In a robot's leg, a servo stands upright with its flat side against the 2 mm web of a fork, held by four M2.5 screws on 24 mm (up) x 12 mm (across). They may enter the servo by only 3 mm. A snagged foot twists the joint with 3.9 N m about an upright axis, so the servo's top needs tying to the web as well. From the middle of those four screws, the servo's top end is 19.25 mm up and has M2.5 threads at ±6 mm across, 6.25 and 22.25 mm out from the flat side. The corner between side and top is bevelled by 2 mm. The web is 24 mm wide, with a 3.8 mm cable passing its edge at mid-height. Another link sweeps past at a radius of 41 mm about an axis 16 mm below the datum, 14.25 mm out from the flat side. We need thirty a year.

Side screws alone stand 12 mm apart against the 3.9 N m. An angle adds two screws in the servo's top, 22 mm out from its side. Held to the web by the same four side screws only, it would miss the tie that was asked for: these would still carry the whole twist, and the top screws would take none of it off them.

The side screws can bear it. 3.9 N m over 12 mm is 325 N, or 163 N on each of the two that pull. Over some 17 mm² of thread that is 10 MPa, which is little for the servo's aluminium. But the tie is still needed, so the side leg has a hold of its own on the web: two M2 x 4 countersunk screws with thread lock, 15 mm up and 9 mm to either side of the middle, flush in the leg and threaded into the web. They go in before the servo, which then covers them.

The fork's designer is asked for these two M2 threads, right through the web. They lie close to the fork's bend, so they are drilled and tapped after bending. The screws' tips stand out 0.5 mm behind the web, which is less than the side screws' heads do.

With half the twist on this tie, the screw that pulls takes 1.95 N m over 18 mm, or 108 N. It sits 5 mm below the top leg, so some 12 mm of the sheet's width bends at 120 MPa, and 5052-H32 yields at about 190 MPa. Over some 11 mm² of thread in the web, the 108 N make 10 MPa. The side screws take the rest, 81 N on each of the two that pull.

The cap is cut from 1.5 mm 5052 sheet and bent once. The tie's two holes end only 1 mm short of the bend, so they are drilled and countersunk after it. Besides the tie, the side leg is clamped between web and servo by the screws already there. With 2 mm of web and 1.5 mm of cap, an M2.5 x 6 screw still enters the servo by 2.5 mm.

The inner bend radius is 2 mm and fits over the servo's bevel. The top leg uses only the outer pair of threads. With low button heads it stays within 39.5 mm of the lift axis, so the passing link clears it.

The cap is as wide as the web, 24 mm. A shallow notch in each edge, 2.5 mm deep, lets the cable by.

The model, in FreeCAD:

```python
"""Coxa cap. An angle between the fork's web and the lift servo, screwed to the web and to the servo's side and top.
The origin is on the web's face, at the middle of the four side screws; x points out, z up. The servo's flat side is at x = 1.5."""

import math

import FreeCAD as App
import Part
from FreeCAD import Vector

X = Vector(1, 0, 0)


def grid(dx, dy, x=0, y=0):
    """The four corners of a hole pattern dx by dy about (x, y)."""
    return [(x + i * dx / 2, y + j * dy / 2) for i in (-1, 1) for j in (-1, 1)]


BEND_R = 2
CLEAR = {2: 2.2, 2.5: 2.7, 3: 3.4, 4: 4.3}
SERVO_L = 46.5
SERVO_W = 28.5
SERVO_NOSE = 11.25
SERVO_TAIL = SERVO_L - SERVO_NOSE
SIDE_MID = 16
SIDE_HOLES = (24, 12)
END_HOLES = (16, 12)
FORK_W = 24
NOTCH_R = 11
NOTCH_DEPTH = 2.5
CAP_T, CAP_LOW, CAP_OVER, CAP_CORNER = 1.5, 17, 28, 2  # the angle over the lift servo
CAP_TIE, CAP_SINK = (9, 15), 4.4  # two M2 countersunk screws tie the side leg to the web; their holes are cut after bending


def bent_angle(width, low, top, thickness):
    """The angle's profile on the XZ plane, at y = -FORK_W / 2."""
    y = -FORK_W / 2
    outer_r = BEND_R + thickness
    cx, cz = outer_r, top - outer_r  # centre of the bend
    c = math.sqrt(0.5)
    p = [
        Vector(0, y, -low),
        Vector(0, y, cz),
        Vector(cx, y, top),
        Vector(width, y, top),
        Vector(width, y, top - thickness),
        Vector(cx, y, top - thickness),
        Vector(thickness, y, cz),
        Vector(thickness, y, -low),
    ]
    outer_mid = Vector(cx - outer_r * c, y, cz + outer_r * c)
    inner_mid = Vector(cx - BEND_R * c, y, cz + BEND_R * c)
    edges = [
        Part.LineSegment(p[0], p[1]).toShape(),
        Part.Arc(p[1], outer_mid, p[2]).toShape(),
        Part.LineSegment(p[2], p[3]).toShape(),
        Part.LineSegment(p[3], p[4]).toShape(),
        Part.LineSegment(p[4], p[5]).toShape(),
        Part.Arc(p[5], inner_mid, p[6]).toShape(),
        Part.LineSegment(p[6], p[7]).toShape(),
        Part.LineSegment(p[7], p[0]).toShape(),
    ]
    return Part.Face(Part.Wire(edges))


def web_cuts(thickness):
    """Holes for the lift servo's side, and a notch in each edge that clears its lead."""
    cuts = [Part.makeCylinder(CLEAR[2.5] / 2, thickness, Vector(0, y, z), X) for z, y in grid(*SIDE_HOLES)]
    for j in (-1, 1):
        y = j * (FORK_W / 2 + NOTCH_R - NOTCH_DEPTH)
        cuts.append(Part.makeCylinder(NOTCH_R, thickness, Vector(0, y, 0), X))
    return cuts


CAP_TOP = SERVO_TAIL - SIDE_MID + CAP_T
CAP_HOLES = [(CAP_T + SERVO_W / 2 + END_HOLES[0] / 2, j * END_HOLES[1] / 2) for j in (-1, 1)]

cap = bent_angle(CAP_OVER, CAP_LOW, CAP_TOP, CAP_T).extrude(Vector(0, FORK_W, 0))

# the outer corners of both legs
corners = []
for e in cap.Edges:
    m = e.CenterOfMass
    at_side = abs(abs(m.y) - FORK_W / 2) < 1e-4
    at_end = abs(m.x - CAP_OVER) < 1e-4 or abs(m.z + CAP_LOW) < 1e-4
    if at_side and at_end:
        corners.append(e)
cap = cap.makeFillet(CAP_CORNER, corners)

cuts = web_cuts(CAP_T)
for x, y in CAP_HOLES:
    cuts.append(Part.makeCylinder(CLEAR[2.5] / 2, CAP_T, Vector(x, y, CAP_TOP - CAP_T)))
cap = cap.cut(cuts)

for j in (-1, 1):  # sunk flush, as the servo covers them
    y, z = j * CAP_TIE[0], CAP_TIE[1]
    sink_depth = (CAP_SINK - CLEAR[2]) / 2
    cap = cap.cut(Part.makeCylinder(CLEAR[2] / 2, CAP_T, Vector(0, y, z), X))
    cap = cap.cut(Part.makeCone(CLEAR[2] / 2, CAP_SINK / 2, sink_depth, Vector(CAP_T - sink_depth, y, z), X))

result = cap.removeSplitter()
Part.show(result)
```
